- This is the sheet that pushes and rolls the sand on a small rover's dozer blade.
- Datum: the cutting edge, at the blade's middle. The rover's wheels reach 800 mm each side, and the blade must clear a wider path.
- The edge belongs to a steel bar, 76 mm high and 6.35 mm thick, bolted to the skin's front with eight M8 bolts, 240 mm apart and 49 mm above the edge.
- The blade hinges backward about a line 125 mm above the edge and 45 mm behind it when it strikes a stone. The edge should dip little as it swings.
- Ribs, cut to fit the skin's back, are welded on, centred 150, 438, 538 and 898 mm each side.
- Load: 2.2 kN at the edge, 50 kg of sand.
- Five a year; weight at the rover's nose is unwelcome.

The skin is 4.76 mm 5052, which bends well, welds to its ribs and weighs a third of steel. The bolted bar takes the wear. It is 1,800 mm wide, 100 mm beyond the wheels on each side.

- The lowest 157 mm is flat, so the bar beds fully, and stands only 6° off upright. That keeps the edge close under the hinge line: swinging through its lowest point it dips just 8 mm.
- Above, the sheet is rolled to a 370 mm radius through 36°, so sand climbs, curls forward and falls ahead of the blade.
- The top 34 mm is folded back at a right angle. It stiffens the free edge between ribs, which are up to 354 mm apart.
- Eight 9 mm holes lie 23 mm above the lower edge.

One laser-cut blank, rolled and then folded once, needs no tool for five blades a year.

CAD program (CadQuery, mm):

```python
"""Blade skin. The flat foot lies on z = 0, face down, with its lower edge on the Y axis."""

from math import cos, radians, sin
import cadquery as cq

T5 = 4.76
PLATE_BEND_R = 6.35
BLADE_WIDE = 1800
BLADE_R = 370
BLADE_ARC = (-6, 30)
BLADE_HEAD = 20
BLADE_LIP = 34
BLADE_FOOT, WEAR_LAP = 157, 50  # a steep foot keeps the edge near the plumb line of the trip hinge
WEAR_BOLTS = 8
WEAR_PITCH = 240
WEAR_BOLT_AT = 27


def polar(r, angle, centre=(0, 0)):
    return centre[0] + r * cos(radians(angle)), centre[1] + r * sin(radians(angle))


def strip(start, way, thick, steps, plane="XY"):
    """The section of bent sheet, left of a path of lengths and bends (angle to the left, inside radius)."""
    near, far = [], []
    for step in steps:
        if isinstance(step, tuple):
            angle, inside = step
            r = inside + thick if angle > 0 else -inside
            centre = polar(r, way + 90, start)
            for side, face in ((near, r), (far, r - thick)):
                side.append([polar(face, way - 90 + angle * f, centre) for f in (0, 0.5, 1)])
            start, way = polar(r, way - 90 + angle, centre), way + angle
        else:
            for side, face in ((near, start), (far, polar(thick, way + 90, start))):
                side.append([face, polar(step, way, face)])
            start = polar(step, way, start)

    # out along the near face, across the end and back along the far face
    end = [near[-1][-1], far[-1][-1]]
    sketch = cq.Workplane(plane).moveTo(*near[0][0])
    for run in near + [end] + [run[::-1] for run in reversed(far)]:
        if len(run) == 3:
            sketch = sketch.threePointArc(run[1], run[2])
        else:
            sketch = sketch.lineTo(*run[1])
    return sketch.close()


WEAR_BOLT_Y = [WEAR_PITCH * (k - (WEAR_BOLTS - 1) / 2) for k in range(WEAR_BOLTS)]

steps = [BLADE_FOOT, (BLADE_ARC[0] - BLADE_ARC[1], BLADE_R), BLADE_HEAD, (90, PLATE_BEND_R), BLADE_LIP]
bolt_holes = (
    cq.Workplane("XY")
    .pushPoints([(WEAR_LAP - WEAR_BOLT_AT, y) for y in WEAR_BOLT_Y])
    .circle(9 / 2)
    .extrude(T5)
)

result = strip((0, 0), 0, T5, steps, "XZ").extrude(BLADE_WIDE / 2, both=True).cut(bolt_holes)
```
